A heater's lid must stay at any angle, so its two hinges rub under spring pressure. This is the fixed half, used left and right. From the hinge axis, x runs outwards from the part's middle, y to the rear, z up.

- Deck: z = -6.5, with M3 inserts at x = ±4, y = 8.3.
- Shoulder screw: 4 mm, on the axis, turning with the lid. Its 7 mm head bears at x = 6 on a washer 7 x 0.5 mm.
- Spring: 6.7 mm across, 50 N/mm, pressing 80 N on a second such washer at x = -6.
- Lid's barrel: ends at x = -9.7.
- Lid's rear wall: swings round 6.4 mm from the axis. It must stop at 100° open, sloping 9° down to the rear.

A hand may push the open lid with 4 N, 120 mm out. Water and ethanol splash here. Yearly need: 4,800.

The recesses for the washers leave walls of only 0.75 mm at their mouths, which zinc fills well when die cast. Chrome plating protects it from splashes.

The recess floors lie 11 mm apart, so with the washers in place the head and spring bear at ±6 mm. This distance sets the spring's length: 0.1 mm of error changes its force by 5 N. Both ends are alike, so one casting serves left and right. The pivot is drilled to 4.1 mm for the 4 mm screw.

The top is 4.5 mm above the axis, and the tail's upper edge, 12.5 mm behind it, stops the lid at 100°. The hand's push then puts 4 x 120 / 11.6 / 2 = 21 N on each tail.

The fixing screws' heads sit in recesses 3 mm deep. On top of the block, 2.4 mm heads would reach z = 6.9, and the open lid's wall is at 5.2 there. The front top edge is bevelled, which gives the swinging wall 1.5 mm of clearance; a square edge would leave under 0.1 mm.

The part in build123d (millimetres):

```python
"""Hinge block. Alike at both ends, for either side: one recess takes the pivot screw's head, the other the spring."""

import math
from build123d import *

DRAFT = 1
CLEAR_M3 = 3.4
AXIS_H = 6.5
BARREL_D = 9
BLOCK_L = 18
BLOCK_TAIL = 12.5
BLOCK_SCREW_Y = 8.3
BLOCK_SCREW_PITCH = 8
BLOCK_SINK = 3
PIN_HEAD = 7
PIN_HOLE = 4.1
PIN_SINK = 3.5


def tan(angle): return math.tan(math.radians(angle))


UP, DOWN = (Align.CENTER, Align.CENTER, Align.MIN), (Align.CENTER, Align.CENTER, Align.MAX)
BARREL_R = BARREL_D / 2

lean = (AXIS_H + BARREL_R) * tan(DRAFT)
with BuildPart() as block:
    with BuildSketch(Plane.YZ):
        Polygon((-BARREL_R - lean, -AXIS_H), (BLOCK_TAIL + lean, -AXIS_H), (BLOCK_TAIL, BARREL_R), (-2, BARREL_R), (-BARREL_R, 2), align=None)
    extrude(amount=BLOCK_L / 2, both=True)
    with Locations(*[(s * BLOCK_SCREW_PITCH / 2, BLOCK_SCREW_Y, BARREL_R - BLOCK_SINK) for s in (-1, 1)]):
        Cone(3, 3.1, BLOCK_SINK, align=UP, mode=Mode.SUBTRACT)
        Cone(CLEAR_M3 / 2, CLEAR_M3 / 2 + 0.25, AXIS_H + BARREL_R - BLOCK_SINK, align=DOWN, mode=Mode.SUBTRACT)
    with Locations(*[Location((s * BLOCK_L / 2, 0, 0), (0, s * 90, 0)) for s in (-1, 1)]):
        Cone(PIN_HEAD / 2 + 0.1, PIN_HEAD / 2 + 0.25, PIN_SINK, align=DOWN, mode=Mode.SUBTRACT)
        Hole(PIN_HOLE / 2)

result = block.part
```
